The camera in a toy quadcopter's nose looks out through a small window. A bright ring should frame it and keep the window in place. Datum: the lens's axis, with depth measured in mm from the nose's face.

- The seat in the ABS nose is 7.3 across at the face, narrows by 11° a side and is 1.6 deep.
- The window is a clear disc, 4.8 across and 0.5 thick, and lies on the seat's floor, over the barrel's hole, which is 4.3 across there.
- The camera's barrel, 3.8 across, ends 1.7 deep. Don't cover it.
- The ring may stand up to 0.5 proud of the face.
- It should look like polished metal, weigh next to nothing, and stay put in a 1 m fall.
- Yearly number: 200,000.

The metal look comes from chrome plating on moulded ABS, which plates well and is far lighter than a turned metal ring. An epoxy glue holds the plated ring in the ABS nose.

The outside is 7.2 mm across and tapers by the seat's 11°, so the ring centres itself as it goes in. The 0.1 mm of clearance takes the 15 µm of plating and the glue.

At the back a pocket 5.1 mm wide and 0.55 mm deep keeps the 0.5 mm window on the seat's floor, with 0.05 mm of play, so the window itself needs no glue near the lens. The eye is 3.8 mm, as wide as the barrel, and opens toward the front.

The face steps down in rings toward the eye, and its rim stands 0.15 mm proud. The mould parts at the widest edge, with the gate just behind it. The ring is plated on its runner, which holds it on the rack and carries the current, and is cut off flush afterwards; the seat hides the bare spot.

The part in CadQuery (millimetres):

```python
"""Lens bezel."""

import math
import cadquery as cq

LENS_TILT = 10
BEZEL_D, BEZEL_T, BEZEL_EYE, WINDOW_D, WINDOW_T = 7.2, 1.6, 3.8, 4.8, 0.5
SEAT_TAPER = LENS_TILT + 1  # of the nose's seat: the lens looks 10° down and the nose's mould draws straight ahead, which leaves 1° of draft


def tan(angle):
    return math.tan(math.radians(angle))


r, eye = BEZEL_D / 2, BEZEL_EYE / 2
bezel = (
    cq.Workplane("XZ")
    .polyline([
        (r - BEZEL_T * tan(SEAT_TAPER), -BEZEL_T),
        (r, 0),
        (r - 0.02, 0.15),
        (r - 0.5, 0.15),
        (r - 0.6, -0.05),
        (r - 1.05, -0.05),
        (r - 1.15, -0.25),
        (eye + 0.2, -0.25),
        (eye, -0.4),
        (eye, WINDOW_T - BEZEL_T + 0.05),
        (WINDOW_D / 2 + 0.15, WINDOW_T - BEZEL_T + 0.05),
        (WINDOW_D / 2 + 0.17, -BEZEL_T),
    ])
    .close()
    .revolve(360, (0, 0, 0), (0, 1, 0))
)

result = bezel
```
